A planet gear in a wheel's reducer needs a journal to turn on, held at one end only. Measured from the gear's free face, the gear and its needle cage (5 x 8 x 8 mm) reach to 8 mm, a hardened washer of 5 x 10 mm to 8.5 mm, and the carrier that holds the journal from 8.5 to 12 mm, with a reamed hole of 4.98 mm. The needles run directly on the journal. At peak torque they press on it with 386 N at the gear's middle. Nothing else keeps gear and cage from sliding off the free end, where another carrier turns 1 mm away. Greased for life. 2,400 a year.

The journal is a needle raceway, so it must be hard, round and smooth: 16MnCr5, turned with stock, case-hardened and ground to 4.998 mm. The same diameter runs on into the carrier and gives 0.018 mm of press there, so there is no step to weaken the root. A grinding wheel can't reach into a sharp corner under the head, and would leave stock there in the way of the cage's rim. So the journal has a relief groove there, 0.5 mm wide and 0.1 mm deep, with a radius of 0.1 mm against the head. It lies under the cage's rim, clear of the needles, at the end that carries no bending.

The root is the critical section. 386 N at 4.5 mm makes 1,740 N mm, and a 5 mm round has 12.3 mm³, so the stress is about 141 MPa.

A head at the free end keeps gear and cage in place. It is 10 mm across and so reaches 1 mm past the needle cage all round, over the gear's face. It is only 0.6 mm thick and leaves the gear 0.1 mm of play, so 0.3 mm remains to the carrier that turns beside it. The other end is chamfered 0.4 mm for pressing in, and ends flush with its carrier.

The model, in build123d:

```python
"""Second pin, about its own axis, head down: the gear's free face is at z = 14, and the pin ends flush with its carrier at z = 26."""

import math
from build123d import *

STAGE_W = (5, 14)
CARRIER_W = (10.5, 22.5)
CARRIER_T = (2.5, 3.5)
NEEDLE_PIN_R = 2.499
PIN_HEAD_R = 5
PIN_HEAD_T = 0.6
PLANET_PLAY = 0.1
RELIEF_W, RELIEF_DEPTH = 0.5, 0.1  # the grinding wheel runs out into this groove under the head
PITCH = {2: 0.4, 2.5: 0.45, 3: 0.5, 4: 0.7, 5: 0.8, 6: 1, 8: 1.25, 10: 1.5, 12: 1.5, 14: 1.5}
CARRIER_END = CARRIER_W[1] + CARRIER_T[1]
PIN_NECK = STAGE_W[1] - PLANET_PLAY  # the head keeps planet and cage against the thrust washer; the pin is pressed in flush
SECOND_PIN = [(0, PIN_NECK - PIN_HEAD_T), (PIN_HEAD_R, PIN_NECK - PIN_HEAD_T), (PIN_HEAD_R, PIN_NECK),
              (NEEDLE_PIN_R - RELIEF_DEPTH, PIN_NECK, -RELIEF_DEPTH), (NEEDLE_PIN_R - RELIEF_DEPTH, PIN_NECK + RELIEF_W - RELIEF_DEPTH),
              (NEEDLE_PIN_R, PIN_NECK + RELIEF_W),
              (NEEDLE_PIN_R, CARRIER_END, 0.4), (0, CARRIER_END)]
BELOW = (Align.CENTER, Align.CENTER, Align.MAX)


def broken(corners):
    """The corners with chamfers and radii put in, as (u, v, radius of the arc that ends there; positive turns left)."""
    path = []
    for before, here, after in zip([corners[-1], *corners], corners, [*corners[1:], corners[0]]):
        size, at = here[2] if len(here) > 2 else 0, Vector(here[:2])
        a, b = (Vector(before[:2]) - at).normalized(), (Vector(after[:2]) - at).normalized()
        back = size if size >= 0 else -size / math.tan(math.radians(a.get_angle(b) / 2))
        if size:
            path.append((*tuple(at + a * back)[:2], 0))
        path.append((*tuple(at + b * back)[:2], 0 if size >= 0 else math.copysign(size, b.cross(a).Z)))
    return path


def figure(corners, plane=Plane.XY):
    """A sketch of one closed outline."""
    path = broken(corners)
    with BuildSketch(plane) as sketch:
        with BuildLine():
            for a, b in zip([path[-1], *path], path):
                if b[2]:
                    RadiusArc(a[:2], b[:2], -b[2])
                elif math.dist(a[:2], b[:2]) > 1e-6:
                    Line(a[:2], b[:2])
        make_face()
    return sketch.sketch


def turn(section, mode=Mode.ADD):
    revolve(figure(section, Plane.XZ), Axis.Z, mode=mode)


def drill(*groups):
    for h in groups:
        with Locations(*[Plane(p, z_dir=h.out) for p in h.at]):
            Cylinder((h.d - PITCH[h.d] if h.thread else h.d) / 2, h.depth, align=BELOW, mode=Mode.SUBTRACT)
            if h.thread:
                Cylinder(h.d / 2, h.thread, align=BELOW, mode=Mode.SUBTRACT)
            if h.ream and h.blind:
                Cylinder(h.d / 2 - 0.1, h.depth + 0.5, align=BELOW, mode=Mode.SUBTRACT)
            if h.bore:
                Cylinder(h.bore[0] / 2, h.bore[1], align=BELOW, mode=Mode.SUBTRACT)
            if h.sink:
                Cone(h.d / 2, h.sink / 2, (h.sink - h.d) / 2, align=BELOW, mode=Mode.SUBTRACT)


def turned(section, *holes):
    with BuildPart() as part:
        turn(section)
        drill(*holes)
    return part.part


result = turned(SECOND_PIN)
```
